A mobile robot looks for feet through the narrow gap between its base and its body. This part holds one range sensor there.

Datum: midway between two 3.4 mm holes, 24 mm apart, on the top face of an 8 mm deck; "out" is toward the rim.
- Sensor: 18 wide, 3 deep, 14 mm tall, fixed by tape. Its eye is 2.5 mm above its lower end. A plug in its back, 6 mm above the eye, needs a way 14 x 7 mm inboard.
- Its 60 degree field must run from 10 degrees below the horizon to 50 above.
- A rubber edge covers the rim from 8 to 20 mm out, up to 2 mm above the deck.
- The body's lower edge is 14 mm out and 10 mm up; above that it leans inward by 8.7 degrees.
- Dust and the odd knock; 360 a year.

The field asked for is centred 20 degrees above the horizon, so the pocket slopes by 20 degrees. I put the eye 11.5 mm out and 5.7 mm up. From there the lowest ray passes 2 mm over the rubber, and the body's edge appears at 60 degrees, outside the field.

To get that far out, the bracket has a nose that reaches over the rubber's lip, with 0.5 mm to spare. The pocket has 0.3 mm of play at the sides and is open below. A 14 x 7 mm passage runs straight back for the plug.

A sloping pocket, a crossing passage and an undercut nose would make a costly mould for 360 a year, so it is printed in PA12. The body is 34 mm long and 19 mm high. Two 2.2 mm pilots take 2.9 mm tapping screws from below, clear of the passage by almost 4 mm.

CAD program (CadQuery, mm):

```python
"""Sensor bracket. A sloping pocket aims the sensor; the nose that carries it reaches over the safety edge's lip."""

import cadquery as cq

BASE_Z = 17
BASE_T = 8
BASE_W = 556
BASE_TOP = BASE_Z + BASE_T
EDGE_IN = 4
EDGE_Z = (BASE_Z - 2, BASE_TOP + 2)
SENSOR_Y = 266
SENSOR_BRACKET = (34, 6, 19)
SENSOR_SCREWS = 24
SENSOR_PLAY = 0.3
SENSOR_PILOT = 2.2
RANGE_SENSOR, RANGE_CHIN, RANGE_PLUG, PLUG_WAY = (18, 3, 14), 2.5, 6, (14, 7)  # its lower end lies so far under the eye, its plug so far above
RANGE_REACH, RANGE_Z, RANGE_TILT = 11.5, 5.7, 20  # all 60 degrees of the field get out: from 10 down to 50 up
SENSOR_HOLES = [(-SENSOR_SCREWS / 2, 0), (SENSOR_SCREWS / 2, 0)]
RANGE_EYE = cq.Location((0, RANGE_REACH, RANGE_Z), (1, 0, 0), RANGE_TILT)  # on its bracket, looking along y

(length, back, height), (width, depth, tall) = SENSOR_BRACKET, RANGE_SENSOR
lip = BASE_W / 2 - EDGE_IN - SENSOR_Y - 0.5, EDGE_Z[1] - BASE_TOP + 0.5
eye = cq.Workplane(cq.Plane(RANGE_EYE))

front = eye.center(0, -depth / 2).box(2 * length, height, 4 * height, centered=(True, False, True))
edge_room = (
    cq.Workplane("XY", origin=(0, lip[0], lip[1] - height))
    .box(length, RANGE_REACH, height, centered=(True, False, False))
)
pocket = (
    eye.workplane(offset=tall - RANGE_CHIN + SENSOR_PLAY)
    .rect(width + 2 * SENSOR_PLAY, 2 * depth)
    .extrude(-height)
)
plug = (RANGE_EYE * cq.Location((0, -depth, RANGE_PLUG))).toTuple()[0]
plug_way = cq.Workplane("XY", origin=plug).box(PLUG_WAY[0], length, PLUG_WAY[1])  # the way out for its leads

result = (
    cq.Workplane("XY", origin=(0, -back, 0))
    .box(length, back + RANGE_REACH, height, centered=(True, False, False))
    .edges("|Z and <Y")
    .fillet(3)
    .cut(front)
    .cut(edge_room)
    .cut(pocket)
    .cut(plug_way)
    .faces(">Z")
    .workplane(origin=(0, 0, height))
    .pushPoints(SENSOR_HOLES)
    .hole(SENSOR_PILOT, height)
)
```
